- A crawler's front wheel slides on horizontal guide bars, which stand out from an upright side wall. This part stiffens one bar against sideways thrust.
- Datum: the wall's inner face. The wall is 6 mm thick and stands out from the end of the track beam.
- Guide bar: 10 mm thick, reaching 45 mm from the datum, 505 mm long.
- A 12 mm plate lies parallel to the bar, with 76.5 mm clear between them.
- A slide block runs 1 mm off the bar's free edge. It overlaps this part's room by 7.5 mm in height, so nothing may stand proud of that edge.
- Worst load: 18.5 kN on the bar's free edge, toward the wall.
- Wet, muddy, painted surroundings.
- Needed: 1,600 a year.

On its own the bar would push in the middle of a thin wall. A web between the bar and the outer plate closes bar, wall and plate to a tube, which carries the thrust along to the beam as torsion.

The thrust acts 87.5 mm from the middle of the outer plate, so the torque is 18,500 × 87.5 = 1.62 kN m. The tube encloses 43.5 × 87.5 = 3,806 mm². Shear flow is 1.62 × 10⁶ / (2 × 3,806) = 213 N/mm, or 71 MPa in a 3 mm web. Thicker sheet would only add mass.

It is a plain laser-cut strip of S355, 505 × 76.5 × 3 mm, with its corners rounded to 3 mm. It is set 3 mm behind the bar's edge, which keeps it out of the slide block's way.

CAD program (CadQuery, mm):

```python
"""Guide web. Closes guide bar, side wall and outer plate to a box, which takes the slide block's side thrust without twisting.

Origin in the middle of the face toward the wall, 39 mm from the wall's inner face; x along the bar, y upright, z away from the wall.
"""

import cadquery as cq

AXLE_Z = 355
BEAM_T = 6
BEAM_TOP = 478
TUNNEL_D = 2 * (BEAM_TOP - BEAM_T - AXLE_Z)
NOSE_L = 505
GUIDE_T = 10
GUIDE_GAP = 61
GUIDE_WEB_T = 3
GUIDE_WEB_H = (TUNNEL_D - GUIDE_GAP) / 2 - GUIDE_T
length = NOSE_L
width = GUIDE_WEB_H
t = GUIDE_WEB_T
corner = 3

result = (
    cq.Workplane("XY")
    .box(length, width, t, centered=(True, True, False))
    .edges("|Z")
    .fillet(corner)
)
```
